Above the steered drive wheel of a glass lifter, this piece joins the kingpin to the two fork legs and ends the steering travel at 90° each way. Its underside is 500 mm above the floor. From the kingpin's axis, the legs' outer faces are 102 mm to each side; the legs are 20 mm thick and 170 mm long fore and aft, centred. The kingpin, of quenched and tempered 42CrMo4, has a 50 mm spigot, 20 mm long. Two fixed stop pins of 20 mm diameter hang at the same height, 25 mm behind the axis and 158 mm to each side, and chassis webs stand 184 mm to each side. Braking puts 3.2 kN on the tyre at floor level, and the operator can push against a stop with 225 N m. The yearly need is 120.

One flat plate can do both jobs. It is S355, laser-cut 20 mm thick and welded to the legs and kingpin, with the 50 mm bore reamed beforehand. The kingpin's steel hardens and can crack if it is welded cold, so crown and kingpin are preheated to about 250 °C for their joint, welded with a low-hydrogen filler and left to cool slowly. The thickness gives the kingpin's spigot its full 20 mm seat, where braking brings 3.2 kN × 0.5 m = 1.6 kN m.

The body is 170 × 204 mm, flush with the legs. Its corners turn on a radius of 133 mm and pass inside the stop pins. A nose 30 mm wide points forward and reaches 170 mm from the axis, 13 mm short of the webs. At 90° its flank meets a stop pin. The push there is 225 N m / 0.158 m = 1.4 kN, which bends the nose's root with about 35 MPa. Radii of 20 mm ease that root.

The model, in CadQuery:

```python
"""Fork crown."""

import cadquery as cq

JOURNAL = 50
FORK_T = 20
FORK_HALF = 85
FORK_NOSE = (170, 15)
DRIVE_HALF = 80
DRIVE_SHIM = (166, 28, 2)
FORK_Y = DRIVE_HALF + DRIVE_SHIM[2]

half, (nose, tip) = FORK_Y + FORK_T, FORK_NOSE
crown = (
    cq.Workplane("XY")
    .polyline([(FORK_HALF, -half), (FORK_HALF, half), (-FORK_HALF, half), (-FORK_HALF, tip), (-nose, tip), (-nose, -tip), (-FORK_HALF, -tip), (-FORK_HALF, -half)])
    .close()
    .extrude(FORK_T)
    .edges("|Z")
    .edges(cq.selectors.BoxSelector((-FORK_HALF - 1, -tip - 1, 0), (-FORK_HALF + 1, tip + 1, FORK_T)))
    .fillet(20)
    .faces(">Z")
    .workplane(origin=(0, 0, 0))
    .hole(JOURNAL)
)

result = crown
```
